Piston for a miniature double-acting air cylinder.

- Bore: 8 mm, hard anodised, greased for life.
- Rod: M3 thread. After two spacer rings, 4.5 mm of thread is left for the piston, which must also clamp those rings.
- Seal: a bought rubber ring, 5 mm inside, with a foot 1.4 mm wide and a crown of 8.4 mm. It is stretched on over one end.
- Pressure acts from either side: 0.7 MPa in service, 1.05 MPa at proof, which is 53 N. If the slide's outer stop is missing, an end blow loads the thread with up to 270 N.
- The rod is guided elsewhere, and the piston carries no planned side load.
- Air must not pass along the thread.
- Speed up to 500 mm/s; 12,000 pieces a year.

With 270 N at most on 4.5 mm of thread and no planned side load, plain 6061-T6 is strong enough. It is also light, which helps at the end stops. The piston is turned, grooved and tapped in one chucking, so thread and rim run true to each other.

It is 4.5 mm long and uses all the thread that the rings leave. The M3 thread runs right through; adhesive on it locks the piston and closes the leak path.

The 7.9 mm rim leaves 0.05 mm all round in the bore, so the rubber bridges only a narrow gap. The seal groove is 5 mm in diameter, to suit the ring, and 1.6 mm wide, which gives its foot 0.2 mm of freedom. One millimetre of metal remains between the groove's floor and the thread.

Bevels of 0.3 mm on both rims ease the seal on and the piston into the bore.

CAD program (build123d, mm):

```python
"""Piston."""

import math
from build123d import *

PITCH = {2: 0.4, 2.5: 0.45, 3: 0.5, 4: 0.7, 5: 0.8, 6: 1}
LEAD_IN, DRILL_POINT, SPARE_PITCHES = 0.3, 140, 2
MOUTH = 0.2  # countersink of a tapped hole
PISTON_D, PISTON_L, PISTON_GROOVE_D, PISTON_GROOVE_W, PISTON_LAND = 7.9, 4.5, 5, 1.6, 1.2
HANGING = (Align.CENTER, Align.CENTER, Align.MAX)


def tan(degrees):
    return math.tan(math.radians(degrees))


def polygon(points, plane=Plane.XZ):
    """A face through the points; on the XZ plane they are (radius, height) of a turned piece."""
    return Face(Wire.make_polygon([plane.from_local_coords(p) for p in points]))


def drilled(d, depth):
    """Cuts a blind hole that ends in the drill's point."""
    outline = [(0, 0), (d / 2, 0), (d / 2, -depth), (0, -depth - d / 2 / tan(DRILL_POINT / 2))]
    add(Solid.revolve(polygon(outline), 360, Axis.Z), mode=Mode.SUBTRACT)


def countersunk(d, edge=MOUTH):
    Cone(d / 2 - edge, d / 2 + edge, 2 * edge, align=HANGING, mode=Mode.SUBTRACT)


def tapped(size, length, blind=True):
    """Cuts a tapped hole with its countersink and, if blind, the tap drill's overrun."""
    Cylinder(size / 2, length, align=HANGING, mode=Mode.SUBTRACT)
    countersunk(size)
    if blind:
        drilled(size - PITCH[size], length + SPARE_PITCHES * PITCH[size])


r, root, far = PISTON_D / 2, PISTON_GROOVE_D / 2, PISTON_LAND + PISTON_GROOVE_W
with BuildPart() as piston:
    revolve(polygon([(0, 0), (r - LEAD_IN, 0), (r, LEAD_IN), (r, PISTON_LAND), (root, PISTON_LAND), (root, far), (r, far),
                     (r, PISTON_L - LEAD_IN), (r - LEAD_IN, PISTON_L), (0, PISTON_L)]), Axis.Z)
    with Locations((0, 0, PISTON_L)):
        tapped(3, PISTON_L, blind=False)

result = piston.part
```
